Four hydraulic lines of a loader crane end inside the tip of its boom. There they need a fixed point, from which the hoses to a swinging grapple start.

- It stands on a steel plate that closes the boom's underside. Above that plate the boom is 90 mm wide and 90 mm high inside, with 20 mm radii in its upper corners.
- It takes four straight hose fittings with G3/8 studs, 24 mm long, and hexagons 22 mm across flats. At least 12 mm of each stud must come through for the crane's own line.
- All four hoses leave toward the open end of the boom. Within 75 mm of their fittings they gather into one guard, 54 mm across, whose axis lies 46 mm above the plate in the boom's middle.
- The fittings are tightened one by one with a long socket, slit down one side to pass over the hose.
- The hoses tug at it whenever the grapple swings.
- 150 a year.

All four fittings point the same way, so one flat plate across the boom will do. I cut it by laser from 10 mm S355, drill and tap the four G3/8 holes, and weld its lower edge down.

The guard's axis sets the pattern: a square of 40 mm pitch round it, which puts the holes 26 and 66 mm above the base and 20 mm to each side. Hexagons of 22 mm measure 25.4 mm over their corners, so 14.6 mm stays free between two of them for the socket.

At 10 mm the plate gives the thread seven turns, and 14 mm of the 24 mm stud comes through. The plate is 80 mm wide and 86 mm high, which leaves nearly 12 mm of steel outside each hole. Its two upper corners are rounded to 15 mm; square ones would foul the boom's 20 mm corner radii.

CAD program (FreeCAD, mm):

```python
"""Hose plate, lying flat: x is the height above the boom's plate, y runs across the boom from its middle, and z along it toward the open end."""

import FreeCAD as App
import Part
from FreeCAD import Vector

PORT_D = 16.66
PLATE_T = 10
HOSE_PLATE_LENGTH = 86
HOSE_PLATE_W = 80
COUPLING_X = (26, 66)
COUPLING_Y = 20
COUPLINGS = [(x, side * COUPLING_Y) for x in COUPLING_X for side in (-1, 1)]

plate = Part.makeBox(HOSE_PLATE_LENGTH, HOSE_PLATE_W, PLATE_T, Vector(0, -HOSE_PLATE_W / 2, 0))
corners = [
    e
    for e in plate.Edges
    if abs(e.CenterOfMass.x - HOSE_PLATE_LENGTH) < 1e-6 and abs(e.CenterOfMass.z - PLATE_T / 2) < 1e-6
]
plate = plate.makeFillet(15, corners)
ports = [Part.makeCylinder(PORT_D / 2, PLATE_T, Vector(x, y, 0)) for x, y in COUPLINGS]
plate = plate.cut(ports)

result = plate
Part.show(result)
```
